Top half of a bench instrument's housing, over 2,500 V circuits. Origin: case centre at bench level; x right, y back, z up; mm.

- Lower half: 340×246, corners R17, seam at z=91. It drops to z=63 over x=18–59, returning over y=-105…-64; front 13 proud beyond x=66. A 3-high tongue lies 1.7 inside the outline. M4 screws rise at (±153,-107,91) and (±110,108,108).
- Control panel: through (0,45.5,156.6), rising 13.5° rearward. Flush 307×116×0.3 overlay; 16 mm button at x=47; touchscreen at x=-64.5: glass 165×100, picture 143×79, screw holes 175×98, 6.5 behind its face; 1.5 foam squeezed to 1.
- Drawer: 22.4×59, underside z=75, centre x=117; slides forward without tipping; pull 20 N. After 100, its cuvette's 14.5-square cap, centred y=-107.5, lifts straight out.
- Drawer guide: screws at x=117±21.5, y=-85.5/-43.5/-5.5, z=125. Cable saddle: (117,78,146).
- Spills drip behind y=-129.5, into a tray.
- 80 mm test finger misses contacts (117,-13.6,93).
- 5–40 °C; 70% ethanol; 1,000 yearly.

This cover has to insulate high voltage and carry a tilted panel, a drawer slot and a hanging guide. Flame-retardant ABS insulates, and moulding forms the 3 mm walls, posts and bosses in one piece.

A 45 degree scoop across the slot frees the cuvette. At 100 mm travel the cap's rear edge is at y=-100.25, still under an upright front at y=-135. The contacts stay 84 mm behind the scoop's plane, out of the finger's reach.

The slot clears the drawer by 0.5 mm all round. A rib 0.5 mm above the drawer limits tipping over the first 60 mm of travel; beyond that the guide alone does. A sill runs in to y=-128.5, so drips land in the tray.

The mould opens vertically, with one slide for the slot. The button hole and four screen pilots stand square to the panel, so they are drilled in a jig. The screen bosses lean to release from the core. They end 10.5 mm below the panel face: 3 wall, 1 foam, 6.5 glass.

At the seam, a 1.4 mm skirt laps the tongue by 2.5 mm.

The model, in build123d:

```python
"""Upper shell."""

import functools
import math
from build123d import *

WIDTH, DEPTH, CORNER = 340, 246, 17
WALL, DRAFT = 3, 1
SEAM = 91
CREASE = 136
DECK = 140
SLOPE, KNEE, BLEND = 13.5, -23.5, 100  # the panel's angle, where it leaves the deck, and the radius between them
FACET, FACET_REAR, FACET_OVER = 7.5, 6.5, 1.5  # the facet above the crease leans in so far, just over the top
NOSE, NOSE_FROM, NOSE_TO, NOSE_TOP = 12.5, 24, 66, 90
NOSE_SEAM, DIP_FROM, DIP_TO = 63, 18, 59
DIP_SIDE = -105  # the seam climbs again from here on the right wall
SCOOP, RAMP, RAMP_R, BROW_R, EDGE_R = 45, 42, 12, 4, 2.5
LIP = 1.4
LIP_H = 3
REVEAL = 0.5
GROOVES, GROOVE_Y, GROOVE_PITCH = 5, -54.5, 8.2
GROOVE_L, GROOVE_W, GROOVE_DEEP = 288, 3.2, 0.6
FRONT_POST, REAR_POST = (153, -107, SEAM), (110, 108, 108)  # where the shells meet at the case screws
PILOT, BOSS = 2.3, 6.4  # for 2.9 tapping screws
FAR = 200  # a cut runs out so far
PANEL_Y = 45.5
OVERLAY_W = 307
OVERLAY_H = 116
OVERLAY_R = 9
OVERLAY_T = 0.3
OVERLAY_PLAY = 0.3
SCREEN_X, WINDOW_W, WINDOW_H, BEVEL, BEVEL_DEEP = -64.5, 160, 93.5, 4.5, 2.4
GLASS_T = 6.5
SCREEN_HOLES = (175, 98)
SCREEN_PILOT = 8.4
GASKET_GAP = 1
BUTTON_X = 47
BUTTON_HOLE = 16.2
HOLDER_AT = (117, -7.5, 75)  # so deep that an 80 mm test finger ends short of the contacts
HOLDER_W = 22.4
HOLDER_H = 59
HOLDER_R = 7
FINE_DRAFT = 0.6
HEEL = -15
SLOT_PLAY, SLOT_LAND, SLOT_END, KEEPER_FROM = 0.5, 1.2, -72, -81
PLAY = 0.25
CHAMBER_H = 50
EAR_X = 21.5
EAR_YS = (-78, -36, 2)
SILL_END = -121
SILL_T = 2.5
LEAD_TIE = (117, 78, 146)
tan = lambda degrees: math.tan(math.radians(degrees))
UP, DOWN = (Align.CENTER, Align.CENTER, Align.MIN), (Align.CENTER, Align.CENTER, Align.MAX)
THROAT = (WINDOW_W - 2 * BEVEL, WINDOW_H - 2 * BEVEL)
SCREEN_SEAT = WALL + GASKET_GAP + GLASS_T
PANEL = Plane((0, PANEL_Y, DECK + (PANEL_Y - KNEE) * tan(SLOPE)), x_dir=(1, 0, 0), z_dir=(0, -tan(SLOPE), 1))
SCOOP_FACE = Plane((0, -DEPTH / 2 - NOSE, NOSE_TOP), x_dir=(1, 0, 0), z_dir=(0, -tan(SCOOP), 1))
SCREEN = PANEL.location * Pos(SCREEN_X, 0)
BUTTON = PANEL.location * Pos(BUTTON_X, 0)
HOLDER = Pos(HOLDER_AT)
FLIP = Rot(180, 0, 0)
grid = lambda w, h, at=(0, 0): [(at[0] + i * w / 2, at[1] + j * h / 2) for i in (-1, 1) for j in (-1, 1)]
POSTS = [(side * x, y, z) for x, y, z in (FRONT_POST, REAR_POST) for side in (-1, 1)]
SCREEN_SEATS = [SCREEN * Pos(x, y, -SCREEN_SEAT) for x, y in grid(*SCREEN_HOLES)]
EARS = [(side * EAR_X, y) for y in EAR_YS for side in (-1, 1)]


def ess(a, b, way):
    """Two equal arcs from a to b, which leave and arrive along way."""
    middle = (Vector(a) + Vector(b)) / 2
    TangentArc(a, middle, tangent=way)
    TangentArc(b, middle, tangent=-Vector(way))


def cone(d, length, draft=DRAFT, mode=Mode.ADD):
    """d across at its origin, widening toward -z."""
    Cone(d / 2 + length * tan(draft), d / 2, length, align=DOWN, mode=mode)


def rim(inset, z, nose=NOSE, rear=0, climb=0):
    """The case in plan; behind the knee it may climb with the panel."""
    x, front, back, r = WIDTH / 2 - inset, inset - DEPTH / 2, DEPTH / 2 - inset - rear, CORNER - inset
    run, short = NOSE_TO - NOSE_FROM, 1 / math.hypot(1, climb)
    turn, swing = 2 * math.degrees(math.atan(nose / run)), (run**2 + nose**2) / (4 * nose)
    at = lambda px, py: Vector(px, py, z + climb * max(py - KNEE, 0))
    arc = lambda cx, cy, radius, a, b, k=1: [at(cx + radius * math.cos(t), cy + k * radius * math.sin(t)) for t in map(math.radians, (a, (a + b) / 2, b))]
    bends = [arc(NOSE_FROM, -DEPTH / 2 - swing, swing + inset, 90, 90 - turn),
             arc(NOSE_TO, swing - DEPTH / 2 - nose, swing - inset, 270 - turn, 270),
             arc(x - r, front - nose + r, r, -90, 0),
             arc(x - r, back - r * short, r, 0, 90, short),
             arc(r - x, back - r * short, r, 90, 180, short),
             arc(r - x, front + r, r, 180, 270)]
    edges = []
    for (a, b, c), (onward, *_) in zip(bends, bends[1:] + bends[:1]):
        edges.append(Edge.make_three_point_arc(a, b, c))
        if abs(c.Z - onward.Z) > 1:  # a side, sweeping up through the knee
            edges.append(Edge.make_bezier(*[at(c.X, c.Y + (onward.Y - c.Y) * k / 20) for k in range(21)]))
        elif c != onward:
            edges.append(Edge.make_line(c, onward))
    return Wire(edges)


@functools.cache
def below_seam(lift):
    """All that lies under the seam, which dips round the nose."""
    high, low, far = SEAM + lift, NOSE_SEAM + lift, WIDTH
    with BuildPart() as below:
        for plane, a, b, way in ((Plane.XZ, DIP_FROM, DIP_TO, 1), (Plane.YZ, DIP_SIDE + DIP_TO - DIP_FROM, DIP_SIDE, -1)):
            with BuildSketch(plane):
                with BuildLine():
                    ess((a, high), (b, low), (way, 0))
                    Polyline((b, low), (way * far, low), (way * far, -far), (-way * far, -far), (-way * far, high), (a, high))
                make_face()
            extrude(amount=far, both=True)
    return below.part


@functools.cache
def upper_hull(inset):
    """The upper shell's outside, or the room that lies inset within it."""
    low, crease, top = NOSE_SEAM - 5, CREASE - inset / 2, DECK - inset
    with BuildPart() as roof:
        with BuildSketch(Plane.YZ) as side:
            knee = KNEE + inset * tan(SLOPE / 2)
            Polygon((-DEPTH, 0), (DEPTH, 0), (DEPTH, top + (DEPTH - knee) * tan(SLOPE)), (knee, top), (-DEPTH, top), align=None)
            fillet(side.vertices().sort_by_distance((knee, top))[0], BLEND + inset)
        extrude(amount=WIDTH, both=True)
        with BuildSketch(Plane(SCOOP_FACE.offset(-inset).origin, x_dir=(1, 0, 0), z_dir=-SCOOP_FACE.y_dir)) as scoop:
            foot = NOSE_TO - inset * tan(RAMP / 2)
            Polygon((foot, 0), (2 * WIDTH, 0), (2 * WIDTH, 90), (foot - 90 / tan(RAMP), 90), align=None)
            fillet(scoop.vertices().sort_by_distance((foot, 0))[0], RAMP_R + inset)
        extrude(amount=120, both=True, mode=Mode.SUBTRACT)
        brow = [e for e in roof.edges(Select.NEW) if abs(e.center().Z - top) < 0.01 and e.center().Y > -DEPTH * 0.7 and e.center().X < WIDTH - 1]
        fillet(brow, BROW_R - inset * 0.8)
    with BuildPart() as hull:
        extrude(Face(rim(inset - (SEAM - low) * tan(DRAFT), low)), crease - low, dir=(0, 0, 1), taper=DRAFT)
        edge = inset + (crease - SEAM) * tan(DRAFT)
        add(Solid.make_loft([rim(edge, crease), rim(edge + FACET, top + FACET_OVER, rear=FACET_REAR, climb=tan(SLOPE)),
                             rim(edge + FACET, 2 * DECK, rear=FACET_REAR)], ruled=True))
        add(roof.part, mode=Mode.INTERSECT)
        if not inset:
            fillet([e for e in hull.edges(Select.NEW) if e.center().Z > NOSE_TOP - 1], EDGE_R)
    return hull.part


def post_ribs(roots, height):
    """A rib from each post to its wall, which thins as it runs height up or down from its root."""
    with BuildPart() as ribs:
        for (x, y, _), z, turn in zip(POSTS, roots, (180, 0, 90, 90)):
            with BuildSketch(Plane(Location((x, y, z), turn))):
                with Locations((3, 0)):
                    Rectangle(CORNER, 2.2, align=(Align.MIN, Align.CENTER))
            extrude(amount=height, taper=FINE_DRAFT)
    return ribs.part


def holder_slot():
    with BuildPart() as slot:
        with BuildSketch(Plane.XZ.offset(-HOLDER_AT[1] - SLOT_END)) as mouth:
            with Locations((HOLDER_AT[0], HOLDER_AT[2] - SLOT_PLAY)):
                Trapezoid(HOLDER_W + 2 * SLOT_PLAY, HOLDER_H + 2 * SLOT_PLAY, 90 - FINE_DRAFT, align=(Align.CENTER, Align.MIN))
            fillet(mouth.vertices().group_by(Axis.Y)[-1], HOLDER_R + SLOT_PLAY)
        extrude(amount=FAR / 2)
        brow = HOLDER_AT[2] + HOLDER_H + SLOT_PLAY + SLOT_LAND  # a land blunts the slot's upper edge
        with BuildSketch(Plane.XZ.offset(DEPTH / 2 + NOSE - (brow - NOSE_TOP) / tan(SCOOP))):
            add(mouth.sketch_local.moved(Pos(0, SLOT_LAND)))
        extrude(amount=2 * HOLDER_R)
    return slot.part


def screen_window():
    with BuildPart() as window:
        with BuildSketch(Plane(SCREEN).offset(-OVERLAY_T)):
            Rectangle(WINDOW_W, WINDOW_H)
        with BuildSketch(Plane(SCREEN).offset(-BEVEL_DEEP)) as throat:
            Rectangle(*THROAT)
        loft()
        extrude(throat.sketch, BEVEL_DEEP - WALL)
    return window.part


@functools.cache
def upper_moulding():
    with BuildPart() as fittings:
        with Locations(*[Pos(post) * FLIP for post in POSTS]):
            cone(10, 65, FINE_DRAFT)
        add(post_ribs([z + 52 for _, _, z in POSTS], -47))
        with Locations(*POSTS):
            Cylinder(2.5, 9, align=UP, mode=Mode.SUBTRACT)  # for the inserts
            Cone(2.5, 1.9, 60, align=UP, mode=Mode.SUBTRACT)
        with Locations(*[HOLDER * Pos(x, y, CHAMBER_H) * FLIP for x, y in EARS], Pos(LEAD_TIE) * FLIP):
            cone(BOSS, 20)
            cone(PILOT, 20, -FINE_DRAFT, Mode.SUBTRACT)
        with BuildSketch(Plane(HOLDER).offset(HOLDER_H + 2 * PLAY)):
            with Locations((0, HEEL)):
                Rectangle(1.8, HEEL - KEEPER_FROM, align=(Align.CENTER, Align.MAX))  # keeps the holder down
        extrude(amount=2 * WALL)
        with BuildSketch(Plane(HOLDER * Plane.YZ.location)):  # the sill runs on to a drip edge over the tray
            with Locations((SILL_END, -SLOT_PLAY)):
                Polygon((0, 0), (-2 * WALL, 0), (-2 * WALL, 1 - SILL_T), (0, -SILL_T), align=None)
        extrude(amount=HOLDER_W / 2 + SLOT_PLAY, both=True)
        add(upper_hull(WALL / 2), mode=Mode.INTERSECT)
    with BuildPart() as shell:
        add(upper_hull(0))
        add([upper_hull(WALL), below_seam(REVEAL), holder_slot()], mode=Mode.SUBTRACT)
        add(upper_hull(LIP) & below_seam(LIP_H + REVEAL), mode=Mode.SUBTRACT)
        add(fittings.part)
        with BuildSketch(Plane.XY.offset(DECK + 0.2)):
            with Locations((0, GROOVE_Y)), GridLocations(0, GROOVE_PITCH, 1, GROOVES):
                SlotOverall(GROOVE_L, GROOVE_W + 0.4)
        extrude(amount=-GROOVE_DEEP - 0.2, taper=45, mode=Mode.SUBTRACT)
        with BuildSketch(PANEL):
            RectangleRounded(OVERLAY_W + 2 * OVERLAY_PLAY, OVERLAY_H + 2 * OVERLAY_PLAY, OVERLAY_R + OVERLAY_PLAY)
        extrude(amount=-OVERLAY_T, mode=Mode.SUBTRACT)
        add(screen_window(), mode=Mode.SUBTRACT)
        for seat in SCREEN_SEATS:  # these bosses lean, so that the core draws straight down
            with BuildSketch(Plane(seat)):
                Circle(BOSS / 2 - 0.3)
            with BuildSketch(Plane(seat).offset(SCREEN_SEAT - WALL + 0.5)):
                with Locations((0, 1.2)):
                    Ellipse(BOSS / 2, BOSS / 2 + 0.8)
            loft()
    return shell.part


with BuildPart() as shell:
    add(upper_moulding())
    with Locations(BUTTON):
        Cylinder(BUTTON_HOLE / 2, 2 * WALL + 1, mode=Mode.SUBTRACT)
    with Locations(*SCREEN_SEATS):
        Cylinder(PILOT / 2, SCREEN_PILOT, align=UP, mode=Mode.SUBTRACT)

result = shell.part
```
